- A manure scraper has a hinged wing at each end. This piece links the wing to a control rod and must also stiffen the wing's thin plate.
- Datum: the hinge axis. Left wing, fully out.
- Hinge tube: 44 mm outside.
- Wing plate: 5 mm thick, top edge level. From the axis its middle line runs 163 mm at 49° forward of straight outboard, then 180 mm at 79°, with a 200 mm bend radius. A 10 mm rubber strip and a 4 mm bar lie on its inner face.
- Rod: runs across the machine 50.8 mm behind the axis. It must move 42 mm, evenly about the axis, while the wing folds 45°.
- Rod end: 8 mm pin, fork gap 8 mm; plain bearing 10 mm outside and 6 mm long.
- Free height above the plate: 17 mm.
- Worst load: 1,100 N rearward at the plate's toe.
- Wet manure. 800 a year, left and right alike if possible.

One flat piece can do both jobs if it lies on the plate's top edge: rib along the wing, lever behind the hinge. It is laser-cut from 6 mm 304 and welded to tube and plate. Being flat, it turns over to fit the other side.

For 42 mm of travel over 45° the radius is 42/(2 sin 22.5°) = 55 mm. The eye stands 22.5° off square at either end, so the rod's leverage is the same there.

The toe load gives 1,100 × 0.141 = 155 N m, hence 3,060 N at the rod. The lever tapers from its root towards a 24 mm eye, and the stress beside the tube is about 60 MPa.

Along the wing the rib is 22 mm wide, enough to roof over strip and bar, and it widens inboard towards the hinge, where bending is greatest. A 64 mm ring surrounds the tube. The eye is reamed to 10 mm for the bearing, whose length matches the plate.

The part in CadQuery (millimetres):

```python
"""Wing lever."""

import math
import cadquery as cq

WING_T = 5
WING_RANGE = 45
WING_ROOT, WING_TOE, WING_BEND_R = (163, -49), (180, -79), 200  # length and heading of its two straights
KNUCKLE_D = 44
LEVER_T = 6
WING_LEVER = 55


def polar(radius, degrees, about=(0, 0)):
    return about[0] + radius * math.cos(math.radians(degrees)), about[1] + radius * math.sin(math.radians(degrees))


def plate(corners):
    """A flat piece of the lever's thickness through the corners."""
    return cq.Workplane("XY").polyline(corners).close().extrude(LEVER_T / 2, both=True)


def disc(radius, about=(0, 0)):
    return cq.Workplane("XY").moveTo(*about).circle(radius).extrude(LEVER_T / 2, both=True)


WING_KNEE = polar(*WING_ROOT)


def make_wing_strip(width):
    """The bent strip along the wing, from the outer face of its plate inwards."""
    reach = WING_BEND_R * math.tan(math.radians(WING_ROOT[1] - WING_TOE[1]) / 2)
    # middle of the left wing's plate: root, both ends of the bend, toe
    line = [
        (polar(KNUCKLE_D / 2, WING_ROOT[1]), WING_ROOT[1]),
        (polar(WING_ROOT[0] - reach, WING_ROOT[1]), WING_ROOT[1]),
        (polar(reach, WING_TOE[1], WING_KNEE), WING_TOE[1]),
        (polar(*WING_TOE, WING_KNEE), WING_TOE[1]),
    ]
    outer = [polar(WING_T / 2, heading + 90, spot) for spot, heading in line]
    inner = [polar(width - WING_T / 2, heading - 90, spot) for spot, heading in line]
    return (
        cq.Workplane("XY")
        .moveTo(*outer[0])
        .lineTo(*outer[1])
        .tangentArcPoint(outer[2], relative=False)
        .lineTo(*outer[3])
        .lineTo(*inner[3])
        .lineTo(*inner[2])
        .tangentArcPoint(inner[1], relative=False)
        .lineTo(*inner[0])
        .close()
        .extrude(LEVER_T / 2, both=True)
    )


def make_wing_lever():
    """The wing's top rib, which runs on past the knuckle as the lever for the rod."""
    heading, inboard = 90 + WING_RANGE / 2, WING_ROOT[1] - 90
    eye = polar(WING_LEVER, heading)
    return (
        make_wing_strip(22)
        .union(plate([(0, 0), polar(31, inboard), polar(23, inboard, WING_KNEE), polar(12, inboard, WING_KNEE)]))
        .union(disc(KNUCKLE_D / 2 + 10))
        .union(plate([polar(26, heading - 90), polar(10.5, heading - 90, eye), polar(10.5, heading + 90, eye), polar(26, heading + 90)]))
        .union(disc(12, eye))
        .faces(">Z")
        .workplane(origin=(0, 0, 0))
        .hole(KNUCKLE_D + 0.2)
        .pushPoints([eye])
        .hole(10)
    )


result = make_wing_lever()
```
